In a prosthetic wrist, a steel insert has to be clamped into its housing from the front, so that a clinic can take it out again. Your piece does the clamping. We build 100 a year.

Datum: the insert's front face, with distances measured forward.
- The insert is 35 mm outside and 28 inside.
- The housing has an M36 x 1 internal thread up to its front face at 4.3.
- The hand's coupling, 29.9 across, passes through the middle and turns there.
- The hand's flange closes the front at 5.8 and must not touch.
- A contact pin, 5 across, stands in the middle and reaches forward to 12.5.

The hand pulls with 45 N along the axis, or bends the joint with 3.6 N m. Twisting goes into the housing by another way. The technician reaches the piece only from the front. Expect some sweat.

A threaded ring does this with one piece. It is turned from 6061-T6 and clear anodised against sweat.

The outside is M36 x 1. The bore is 30.6 mm, which leaves 0.33 mm all round the coupling and still covers most of the insert's face. The wall is 2.7 mm over the thread's crests.

The ring is 4.9 mm high. It fills the housing's thread, stands 0.6 mm out of it and keeps 0.9 mm from the hand's flange. Between its 0.7 mm chamfers about 3.5 turns engage. If the bending load tips the insert about one edge, the far side sees roughly 3.6 N m / 33 mm = 110 N, which is little for that thread.

A slot 3 mm wide and 1 mm deep is milled straight across the front face. A flat key with a hole for the contact pin turns the ring, so it needs no room outside for a spanner.

CAD program (CadQuery, mm):

```python
"""Lock ring. It clamps the insert, and is turned from the front by a flat key across its slots.

z points forward; the insert's front face, the brief's datum, lies at z = -5.5.
"""

import cadquery as cq

INSERT_TOP = -5.5
LOCK_THREAD = 36
LOCK_BORE = 30.6
LOCK_SLOT = (3, 1)
SOCKET_LIP = 1.2

LOCK_TOP = -SOCKET_LIP + 0.6
LOCK_PROFILE = [(LOCK_THREAD / 2 - 0.7, LOCK_TOP), (LOCK_THREAD / 2, LOCK_TOP - 0.7), (LOCK_THREAD / 2, INSERT_TOP + 0.7), (LOCK_THREAD / 2 - 0.7, INSERT_TOP)]

ring = (
    cq.Workplane("XZ")
    .polyline([*LOCK_PROFILE, (LOCK_BORE / 2, INSERT_TOP), (LOCK_BORE / 2, LOCK_TOP)])
    .close()
    .revolve(360, (0, 0), (0, 1))
)
slot = (
    cq.Workplane("XY", origin=(0, 0, LOCK_TOP))
    .rect(2 * LOCK_THREAD, LOCK_SLOT[0])
    .extrude(-LOCK_SLOT[1])
)

result = ring.cut(slot)
```
